Floor plate of a bench-top mechanism that moves a training doll; 10 a year. Datum: plate centre, x right, y back, in mm.

- Bench, M6: (±205, ±180)
- Side frames, from below: M5 (±117.5, −132/−100/−68), (±156, −100); 4 mm dowels (±115, −116/−84)
- Motor post, from below: M5 (−114.5, 71/103/135), (−79, 103); dowels (−114.5, 87/119)
- Rail, from above: M5 (0, −159/−39/69); dowels (0, −79/31)
- Rail stop: M5 (±28, 97); dowels (±14, 97)
- Switch plates: M3 (−71.4, −50.7/−21.7/41.7/70.7)
- Sockets: M4 (−162/−138, 147), (60/84, 32)
- Cable clips: M4 (−108, 24.5), (−145.5, 118), (82.5, −12), (124.5, −12)
- Tie mount: M3 (−57, −152)
- Each side frame brings 400 N lengthwise, 800 N at starting, 286 above the plate
- Stands flat on the bench, within 520 x 450

Everything locates on this plate, so its flatness and hole positions matter more than its strength. I mill it from 6061-T6 plate, 450 x 400 x 15 mm. That leaves 20 mm outside the bench holes and covers the feet of both side frames.

The 15 mm comes from the joints. From below, M5 heads sink 5.5 mm, so the plate stands flat, and 9.5 mm stays clamped under them. From above, the rail stop's threads and their drill points reach almost 14 mm deep and stay blind, so the underside has no needless openings.

Dowels press into 7.5 mm deep holes in the top. Clearance holes, threads and dowel holes are separate features, so the screws only clamp and the dowels set position. The bench holes are plain 6.6 mm. Two M5 and two M2.5 threads are spare.

The plate weighs 45 x 40 x 1.5 cm x 2.7 g/cm³ = 7.3 kg, which also steadies the mechanism before it is bolted down.

The model, in FreeCAD:

```python
"""Base."""

import math

import FreeCAD as App
import Part
from FreeCAD import Vector

PLATE = 15  # stock of the frame and the cradle
LEAD_IN = 0.4  # at the mouth of every seat
SINK = 5.5  # counterbore of an M5 head
CORE = {2: 1.6, 2.5: 2.05, 3: 2.5, 4: 3.3, 5: 4.2}  # tap drills
CLEAR = {2: 2.4, 3: 3.4, 4: 4.5, 5: 5.5, 6: 6.6}
CBORE = {2: 4.5, 3: 6, 4: 8, 5: 10, 6: 10.5}
RUN_OUT = {2: 1, 2.5: 1, 3: 1, 4: 1.5, 5: 1.5}  # thread beyond a screw's tip
CHIP_ROOM = {2: 1, 2.5: 1.5, 3: 1.5, 4: 2, 5: 2}  # drilled beyond the thread
DRILL_POINT = 140
DOWEL_D = 4
DOWEL_HOLE = 7.5
TIGHT = 0.02  # seats of bearings and pressed dowels lie so much under size
BASE_W, BASE_D = 450, 400
BENCH_HOLES, BENCH_HOLE_D = (410, 360), CLEAR[6]  # for M6 bench screws
SPARE_HOLES = [(193, 40), (193, 178)]  # M5, empty
SMALL_SPARE_HOLES = [(-50, -178.5), (-50, -188)]  # M2.5, empty
TIE_MOUNT_AT, TIE_MOUNT_T = (-57, -152), 3
RAIL_FRONT = -199
RAIL_WEB = 5.5
RAIL_L, RAIL_HOLES, RAIL_DOWEL_HOLES = 288, (40, 160, 268), (120, 230)  # from its front end
STOP_GAP, STOP_T, STOP_H, STOP_SCREW_X, STOP_DOWEL_X = 0.5, 15, 12, 28, 14  # the stop behind the rail's end
LINK_L = 80
LINK_PITCH = 60
ROCKER_L = 70
COUPLER_L = 76
PIVOT_Z, ROCKER_Z = 284, 301  # links on the cradle, rockers on the cheeks
TILT_RANGE = (-50, 35)  # the links' tops lean forward
SIDE_Y = -100
UPRIGHT_FOOT = 105.5
GUSSET_X = 164.5
GUSSET_FOOT_SCREW_IN = 8.5
FOOT_SCREW_X, FOOT_SCREW_Y, FOOT_DOWEL_X, FOOT_DOWEL_Y = 12, (-32, 0, 32), 9.5, (-16, 16)
DOG_X = -52
DOG_W = 10
DOG_TIP = 118
CAM_LAND = 8
CAM_RAMP = 6
DRIVE_X = -155
DRIVE_Y = 103
FORK_W = 66
POST_GUSSET = (56, 96.5)
ROLLER_PRESSED = (7.1, 14.4)  # on the cam's land, from the switch's holes; each switch is slid in until it clicks, then 0.4 further
SWITCH_PLATE = (14, 38, 4)
SWITCH_SLOT_Y = 14.5
ROLLER_SHORT = 1  # at the end of the stroke it has just switched, so far before the land
P_CLIP_LEG = 8
P_CLIP_GRIP = 2.6
BASE_CLIPS_AT = ((-108, 34), (-136, 118))
LOOP_CLIP_AT = (114, -12)  # on the base, where the slide's loop ends
WASHERS, HUB_CABLE_D = {3: (3.2, 7, 0.5), 4: (4.3, 9, 0.8)}, 5
SOCKET_AT, HUB_SOCKET_AT = (-150, 165, 37), (72, 50, 37)
BRACKET_HOLES = [(-12, -18), (12, -18)]
SHEET_T = 3

Z = Vector(0, 0, 1)
DOWN = Vector(0, 0, -1)
HERE = App.Placement()


def sin(degrees):
    return math.sin(math.radians(degrees))


def cos(degrees):
    return math.cos(math.radians(degrees))


def tan(degrees):
    return math.tan(math.radians(degrees))


def rocker_angle(tilt):
    return math.degrees(math.acos((PIVOT_Z + LINK_L * cos(tilt) - ROCKER_Z) / ROCKER_L))


def cradle_y(tilt):
    """Where the rockers put the middle of the cradle."""
    return SIDE_Y + ROCKER_L * sin(rocker_angle(tilt)) - COUPLER_L + LINK_L * sin(tilt) + LINK_PITCH / 2


def pos(x, y, z=0, turn=0):
    """A place at x, y, z, turned about the z axis."""
    return App.Placement(Vector(x, y, z), App.Rotation(Z, turn))


def grid(x_pitch, y_pitch):
    return [(i * x_pitch / 2, j * y_pitch / 2) for i in (-1, 1) for j in (-1, 1)]


POST_X = DRIVE_X + FORK_W / 2
STOP_Y = RAIL_FRONT + RAIL_L + STOP_GAP
SIDES = [pos(0, SIDE_Y), pos(0, SIDE_Y, turn=180)]
STOP_AT = Vector(0, STOP_Y + STOP_T / 2, PLATE)
BRACKET_AT = Vector(SOCKET_AT[0], SOCKET_AT[1], PLATE)
SOCKET_FRAMES = (HERE, App.Placement(Vector(*HUB_SOCKET_AT) - Vector(*SOCKET_AT), App.Rotation()))  # the feed's, the hub's
LAND_Y = (DOG_TIP - CAM_RAMP - CAM_LAND, DOG_TIP - CAM_RAMP)
SWITCH_PLATES = [  # the cam comes over each switch's hinge; the rear one lies on its other side
    pos(DOG_X - DOG_W / 2 - ROLLER_PRESSED[1], cradle_y(tilt) + y + k * (ROLLER_SHORT - ROLLER_PRESSED[0]), PLATE)
    for tilt, y, k in zip(TILT_RANGE, LAND_Y, (-1, 1))
]


def bore(points, d, depth, lead_in=0, way=Z):
    """Flat-bottomed holes from points, against way."""
    into = way * -1
    holes = [Part.makeCylinder(d / 2, depth, point, into) for point in points]
    if lead_in:
        holes += [Part.makeCone(d / 2 + lead_in, d / 2, lead_in, point, into) for point in points]
    return holes


def drill(points, d, depth, lead_in=0):
    """Blind holes that end in the drill's point."""
    tips = [Part.makeCone(d / 2, 0, d / 2 / tan(DRILL_POINT / 2), point + DOWN * depth, DOWN) for point in points]
    return bore(points, d, depth, lead_in) + tips


def tap(points, d, depth):
    return bore(points, d, depth) + drill(points, CORE[d], depth + CHIP_ROOM[d])


class Screws:
    """Like screws: their heads bear at points, face toward way, and clamp grip of the near piece."""

    def __init__(self, d, length, grip, points, way):
        self.d, self.length, self.grip, self.points, self.way = d, length, grip, points, way

    def seats(self, frames):
        return [frame.multVec(point) for frame in frames for point in self.points]

    def clear(self, sink, frames=(HERE,)):
        """Their holes in the near piece."""
        seats = self.seats(frames)
        heads = [seat + self.way * sink for seat in seats]
        return bore(seats, CLEAR[self.d], self.grip, way=self.way) + bore(heads, CBORE[self.d], sink, way=self.way)

    def tap(self, frames=(HERE,)):
        """Their threads in the far piece."""
        mouths = [seat - self.way * self.grip for seat in self.seats(frames)]
        return tap(mouths, self.d, self.length - self.grip + RUN_OUT[self.d])


def press(points, frames=(HERE,)):
    """Holes for dowels pressed in at points of a joint's face."""
    return drill([frame.multVec(point) for frame in frames for point in points], DOWEL_D - TIGHT, DOWEL_HOLE, LEAD_IN)


def clip_screw(d, place):
    """The screw of a P-clip; the bundle of diameter d that it holds runs along the y axis of place."""
    grip = P_CLIP_GRIP + WASHERS[4][2]
    return Screws(4, 10, grip, [place.multVec(Vector(d / 2 + P_CLIP_LEG, 0, grip))], Z)


GRIP = PLATE - SINK
UPRIGHT_SCREWS = Screws(5, 20, GRIP, [Vector(UPRIGHT_FOOT + FOOT_SCREW_X, y, SINK) for y in FOOT_SCREW_Y], DOWN)
UPRIGHT_DOWELS = [Vector(UPRIGHT_FOOT + FOOT_DOWEL_X, y, PLATE) for y in FOOT_DOWEL_Y]
GUSSET_FOOT_SCREW = Screws(5, 20, GRIP, [Vector(GUSSET_X - GUSSET_FOOT_SCREW_IN, 0, SINK)], DOWN)
RAIL_SCREWS = Screws(5, 14, RAIL_WEB + 1, [Vector(0, RAIL_FRONT + y, PLATE + RAIL_WEB + 1) for y in RAIL_HOLES], Z)
RAIL_DOWELS = [Vector(0, RAIL_FRONT + y, PLATE) for y in RAIL_DOWEL_HOLES]
STOP_SCREWS = Screws(5, 16, STOP_H - SINK, [STOP_AT + Vector(k * STOP_SCREW_X, 0, STOP_H - SINK) for k in (-1, 1)], Z)
STOP_DOWELS = [STOP_AT + Vector(k * STOP_DOWEL_X, 0, 0) for k in (-1, 1)]
TIE_MOUNT_SCREW = Screws(3, 8, TIE_MOUNT_T, [Vector(*TIE_MOUNT_AT, PLATE + TIE_MOUNT_T)], Z)
SLOT_GRIP = SWITCH_PLATE[2] + WASHERS[3][2]
SLOT_SCREWS = Screws(3, 10, SLOT_GRIP, [Vector(0, k * SWITCH_SLOT_Y, SLOT_GRIP) for k in (-1, 1)], Z)
BASE_CLIPS = [clip_screw(3, pos(*at, PLATE, turn)) for at, turn in zip(BASE_CLIPS_AT, (-90, 180))]
LOOP_CLIP, SOCKET_CLIP = (clip_screw(HUB_CABLE_D, pos(x, LOOP_CLIP_AT[1], PLATE)) for x in (LOOP_CLIP_AT[0], HUB_SOCKET_AT[0]))
BRACKET_SCREWS = Screws(4, 10, SHEET_T, [BRACKET_AT + Vector(x, y, SHEET_T) for x, y in BRACKET_HOLES], Z)
POST_FOOT_SCREWS = Screws(5, 20, GRIP, [Vector(POST_X + PLATE / 2, DRIVE_Y + y, SINK) for y in FOOT_SCREW_Y], DOWN)
POST_DOWELS = [Vector(POST_X + PLATE / 2, DRIVE_Y + y, PLATE) for y in FOOT_DOWEL_Y]
POST_GUSSET_FOOT_SCREW = Screws(5, 20, GRIP, [Vector(POST_X + PLATE + POST_GUSSET[0] / 2, DRIVE_Y, SINK)], DOWN)

base = Part.makeBox(BASE_W, BASE_D, PLATE, Vector(-BASE_W / 2, -BASE_D / 2, 0))
holes = bore([Vector(x, y, PLATE) for x, y in grid(*BENCH_HOLES)], BENCH_HOLE_D, PLATE, LEAD_IN)
holes += tap([Vector(x, y, PLATE) for x, y in SPARE_HOLES], 5, 10)
holes += tap([Vector(x, y, PLATE) for x, y in SMALL_SPARE_HOLES], 2.5, 6)
for screws in (UPRIGHT_SCREWS, GUSSET_FOOT_SCREW):
    holes += screws.clear(SINK, SIDES)
for screws in (POST_FOOT_SCREWS, POST_GUSSET_FOOT_SCREW):
    holes += screws.clear(SINK)
for screws in (RAIL_SCREWS, STOP_SCREWS, TIE_MOUNT_SCREW, *BASE_CLIPS, LOOP_CLIP, SOCKET_CLIP):
    holes += screws.tap()
holes += SLOT_SCREWS.tap(SWITCH_PLATES)
holes += BRACKET_SCREWS.tap(SOCKET_FRAMES)
holes += press(UPRIGHT_DOWELS, SIDES)
for dowels in (POST_DOWELS, RAIL_DOWELS, STOP_DOWELS):
    holes += press(dowels)

result = base.cut(holes).removeSplitter()
Part.show(result)
```
